- Job: keep dust and splashes (IP54) out of a crawler's hull where its removable floor meets the walls.
- Datum: hull centreline, and the outer face of the rear wall.
- Walls: side plates 7.94 thick with outer faces at x ±57; end plates 6.35 thick; 260 long over the ends. All lower edges are milled level.
- Floor: flat 3 mm aluminium, 113 wide. It sits between two cases that hang down 114 apart.
- M3 floor screws: x ±52.5 at y 26, 80, 118, 182 and 232; x ±26 at 3.2 from each end.
- Motors and wiring fill the hull, so nothing may reach inside the walls.
- The floor comes off for service and goes back on.
- 40 a year.

A flat frame that follows the wall edges does this job. I make it 113 wide, like the floor, so it passes between the cases with 0.5 mm a side. Its inner edge is flush with the walls' inner faces. That gives strips of 7.4 mm along the sides and 6.35 mm at the ends.

EPDM stands damp and recovers when the floor is taken off. The sheet is 1 mm thick and the screws draw it down to about 0.8. The widest screw spacing is 64 mm, short enough for a 3 mm floor to keep pressing between them.

Holes of 3.2 mm clear the M3 screws and still leave 1.6 mm of rubber on each side in the narrow end strips. One piece has no corner joints to leak. It is cut straight from the drawing, since 40 a year doesn't justify a die.

The model, in FreeCAD:

```python
"""Floor gasket. y = 0 lies 52 mm ahead of the rear wall's outer face, so y here is the brief's y less 52."""

import FreeCAD as App
import Part
from FreeCAD import Vector

PLATE = 7.94
END_PLATE = 6.35
RUBBER = 1.0
BODY_X, REAR_Y, FRONT_Y = 57, -52, 208
INNER_X = BODY_X - PLATE
WALL_X = BODY_X - PLATE / 2
RIM_SCREW_YS, RIM_SCREW_REAR_Y, RIM_SCREW_END_X = (28, 66, 130, 180), -26, 26
FLOOR_ROOM = 0.5
SIDES = (-1, 1)
FRONT_RIM_SCREWS = [(s * RIM_SCREW_END_X, FRONT_Y - END_PLATE / 2) for s in SIDES]
REAR_RIM_SCREWS = [(s * RIM_SCREW_END_X, REAR_Y + END_PLATE / 2) for s in SIDES]
FLOOR_SCREWS = [(s * (WALL_X - FLOOR_ROOM), y) for s in SIDES for y in (RIM_SCREW_REAR_Y, *RIM_SCREW_YS)] + FRONT_RIM_SCREWS + REAR_RIM_SCREWS

half_width = BODY_X - FLOOR_ROOM
holes = FLOOR_SCREWS

p = Part.makeBox(2 * half_width, FRONT_Y - REAR_Y, RUBBER, Vector(-half_width, REAR_Y, 0))
p = p.makeFillet(1, [e for e in p.Edges if e.BoundBox.ZLength > RUBBER / 2])
window = Part.makeBox(2 * INNER_X, FRONT_Y - REAR_Y - 2 * END_PLATE, RUBBER, Vector(-INNER_X, REAR_Y + END_PLATE, 0))
p = p.cut([window] + [Part.makeCylinder(3.2 / 2, RUBBER, Vector(x, y, 0)) for x, y in holes])

result = p
Part.show(result)
```
